In a vial filler, ten needle holders ride on a carrier plate that moves up and down. This part joins the holders to the plate.

Datum: the middle of the plate's front edge, at its underside.
- The edge is 220 mm long and 8 mm high, with M4 threads 103 mm either side of the middle, 4 mm up.
- The needles stand 36 mm in front of the edge, normally 20 mm apart. They are 6 mm thick.
- Each holder lies flat on top of this part, with one 4.5 mm vertical hole 11 mm in front of the edge. Holders reach back over the plate, so they must sit above 8 mm.
- Each holder must slide sideways for setting and then lock.
- If one needle hits something solid, it is pushed up with 530 N.
- Keep it light. Drips of alcohol and oil.
- 60 a year.

Ten holders that slide and lock need one continuous slot. I use an aluminium profile, 22 mm deep and 12 mm high, with a T-slot along the top, 11 mm from the plate. Its mouth is 4.4 mm wide, and the 7.4 mm space below keeps an M4 square nut from turning.

At 12 mm high it lifts the holders 4 mm clear of the plate. At 22 mm deep it stays 11 mm behind the needles.

For bending, the worst push is 530 N at mid-length. Taken as a beam between its two screws, 206 mm apart, the rail sees 27 N·m, about 64 MPa with slot and cores deducted. That is acceptable for 6063-T6. At an end needle the nearest M4 screw is the weak spot: it pulls only 4 mm below the plate's top, so it sees up to 530 x 36 / 4 = 4.8 kN. A stainless A2-70 screw yields at about 4 kN and would stretch. So the rail goes on with two M4 x 30 cap screws of class 12.9, which hold 8.5 kN, zinc-flake coated against rust. Each has a 9 mm washer, so that its head doesn't dent the profile, and reaches 7 mm into the plate.

It is sawn to 220 mm and cross-drilled 4.5 mm near each end. Those holes cut into the slot's floor, but beyond the outermost nuts.

The model, in build123d:

```python
"""Needle rail, built about the middle of its underside, 11 mm in front of the brief's datum; x runs toward the plate, z up."""

import math
from collections import namedtuple
from functools import cache
from build123d import *

PX = (1, 0, 0)
PY = (0, 1, 0)
BOTH = (-1, 1)
DIP_W = 220
DIP_T = 8
NEEDLE_RAIL_W, NEEDLE_RAIL_H, NEEDLE_RAIL_SCREW_Y = 22, 12, 103
NEEDLE_SLOT, NEEDLE_LIP, NEEDLE_ROOM, NEEDLE_ROOM_H, NEEDLE_CORE, NEEDLE_CORE_X = 4.4, 2, 7.4, 5.5, 4, 7
PITCH = {3: 0.5, 4: 0.7, 5: 0.8, 6: 1, 8: 1.25, 30: 2}
CLEARANCE = {3: 3.4, 4: 4.5, 5: 5.5, 6: 6.6, 8: 9}
HEAD_SEAT = {4: 8, 5: 9.5, 6: 11, 8: 14}
POINT = math.tan(math.radians(31))
Holes = namedtuple("Holes", "places way d depth thread blind sink seat seat_d ream", defaults=(0, False, 0, 0, 0, False))


def pilot(h):
    """The diameter and depth that a hole is drilled to."""
    return (round(h.d) - 0.2, h.depth + 1) if h.ream else (h.d, h.depth + 3 * PITCH.get(h.thread, 0))


def clearance(m, places, way, depth, sunk=False, seat=0):
    """Holes for screws to pass; countersunk for ISO 10642, or counterbored so deep."""
    return Holes(places, way, CLEARANCE[m], depth, sink=2.24 * m * sunk, seat=seat, seat_d=HEAD_SEAT[m] if seat else 0)


def facing(point, way, along=None):
    """A place whose z axis points that way."""
    return Plane(point, x_dir=along or (PY if abs(way[0]) == 1 else PX), z_dir=way).location


def turned(*steps):
    """The half section of a round piece, as (diameter, z) corners."""
    with BuildSketch(Plane.XZ) as section:
        with BuildLine():
            Polyline([(d / 2, z) for d, z in steps], close=True)
        make_face()
    return section.sketch


def hole_tool(h):
    d = h.thread or h.d
    mouth = [(h.sink, 0), (d, (h.sink - d) / 2)] if h.sink else [(h.seat_d, 0), (h.seat_d, h.seat), (d, h.seat)] if h.seat else [(d, 0)]
    core, drilled = pilot(h)
    floor = [(core, h.depth), (core, drilled), (0, drilled + core / 2 * POINT)] if h.blind else [(0, h.depth)]
    with BuildPart() as tool:
        revolve(turned((0, 0), *mouth, (d, h.depth), *floor), Axis.Z)
    return tool.part


def drill(*groups):
    """Cuts these holes in the piece that is being built."""
    for h in groups:
        tool = hole_tool(h)
        with Locations([facing(p, h.way) for p in h.places]):
            add(tool, mode=Mode.SUBTRACT)


def mirrored(half):
    """A whole outline from its right half."""
    return half + [(-u, v) for u, v in reversed(half)]


@cache
def needle_rail_section():
    lip = NEEDLE_RAIL_H - NEEDLE_LIP
    with BuildSketch() as section:
        RectangleRounded(NEEDLE_RAIL_W, NEEDLE_RAIL_H, 1, align=(Align.CENTER, Align.MIN))
        Polygon(*mirrored([(NEEDLE_ROOM / 2, lip - NEEDLE_ROOM_H), (NEEDLE_ROOM / 2, lip), (NEEDLE_SLOT / 2, lip), (NEEDLE_SLOT / 2, NEEDLE_RAIL_H)]), align=None, mode=Mode.SUBTRACT)
        with Locations([(s * NEEDLE_CORE_X, 5) for s in BOTH]):
            Circle(NEEDLE_CORE / 2, mode=Mode.SUBTRACT)
    return section.sketch


# For M4 x 30 cap screws of class 12.9 on 9 mm washers: a blocked end needle pulls one with up to 4.8 kN.
NEEDLE_RAIL_HOLES = [clearance(4, [(-NEEDLE_RAIL_W / 2, s * NEEDLE_RAIL_SCREW_Y, DIP_T / 2) for s in BOTH], PX, NEEDLE_RAIL_W)]

with BuildPart() as rail:
    extrude(Plane.XZ * needle_rail_section(), DIP_W / 2, both=True)
    drill(*NEEDLE_RAIL_HOLES)

result = rail.part
```
